A servomotor's angle sensor has to be turned to its electrical zero at final assembly and then locked. Please design the piece that does both; one per motor, 3,000 a year.

The sensor's stator is a ring, 52.4 mm outside, sitting in a round boss of 70 mm diameter. Its end face stands 0.5 mm proud of the boss. From that face a cap, 46 mm across, rises another 4 mm, with a notch at the bottom 4 mm wide and 2.5 mm deep. The leads leave the cap at the top and need 33 mm of width.

The boss has three M4 threads on a 61 mm circle at 30°, 150° and 270°, counted from the horizontal. Allow 8° of adjustment each way. The only load is the light torque of the sensor. The space is dry, at about 115 °C.

Turning and locking fit into one flat plate, laser cut from 3 mm S235 and zinc plated; no bend or machining is needed.

It is a horseshoe, 70 mm outside like the boss. The 47 mm bore clears the cap and still covers the stator's rim by 2.7 mm, except at the open top. Because the stator stands 0.5 mm proud, the plate bears on it alone, and the screws clamp the sensor rather than the boss. They need only light tightening.

A tongue 3.8 mm wide enters the notch, so turning the plate turns the sensor, with 0.2 mm of play. Three curved slots, 4.5 mm wide, give the 8° each way round the M4 screws.

The top is open by 36 mm for the leads, so the plate can be fitted after they are in place. The opening's corners are rounded to 1.5 mm to spare the insulation.

CAD program (CadQuery, mm):

```python
"""Resolver clamp. A horseshoe, open at the top for the leads; its tongue carries the stator round as far as its slots allow."""

import math
import cadquery as cq

BOSS_D = 70  # resolver boss
INDEX_W, INDEX_DEPTH, INDEX_PLAY = 4, 2.5, 0.2  # notch in the stator's cap for the clamp's tongue
CLAMP_PCD, CLAMP_BORE, CLAMP_T, CLAMP_OPENING = 61, 47, 3, 36
CLAMP_START, CLAMP_TRIM = 30, 8  # angle of the first screw; degrees each way in which the commutation is set
CLAMP_HOLE_D = 4.5


def polar(r, angle):
    return r * math.cos(math.radians(angle)), r * math.sin(math.radians(angle))


def circle_of(pcd, count, start=0):
    return [polar(pcd / 2, start + k * 360 / count) for k in range(count)]


CLAMPS = circle_of(CLAMP_PCD, 3, CLAMP_START)

opening = cq.Workplane("XY").box(CLAMP_OPENING, BOSS_D, CLAMP_T, centered=(True, False, False))
shoe = (
    cq.Workplane("XY")
    .circle(BOSS_D / 2)
    .circle(CLAMP_BORE / 2)
    .extrude(CLAMP_T)
    .cut(opening)
    .edges("|Z")
    .filter(lambda e: e.Center().y > 1)
    .fillet(1.5)
)

tongue = (
    cq.Workplane("XY")
    .box(INDEX_W - INDEX_PLAY, 2 * INDEX_DEPTH, CLAMP_T, centered=(True, True, False))
    .edges("|Z")
    .fillet(0.5)
    .translate((0, -CLAMP_BORE / 2, 0))
)
clamp = shoe.union(tongue)

slot_inner = (CLAMP_PCD - CLAMP_HOLE_D) / 2
slot_outer = (CLAMP_PCD + CLAMP_HOLE_D) / 2
slot = (
    cq.Workplane("XY")
    .moveTo(*polar(slot_outer, -CLAMP_TRIM))
    .threePointArc((slot_outer, 0), polar(slot_outer, CLAMP_TRIM))
    .tangentArcPoint(polar(slot_inner, CLAMP_TRIM), relative=False)
    .threePointArc((slot_inner, 0), polar(slot_inner, -CLAMP_TRIM))
    .tangentArcPoint(polar(slot_outer, -CLAMP_TRIM), relative=False)
    .close()
    .extrude(CLAMP_T)
)
for k in range(len(CLAMPS)):
    clamp = clamp.cut(slot.rotate((0, 0, 0), (0, 0, 1), CLAMP_START + k * 360 / len(CLAMPS)))

result = clamp
```
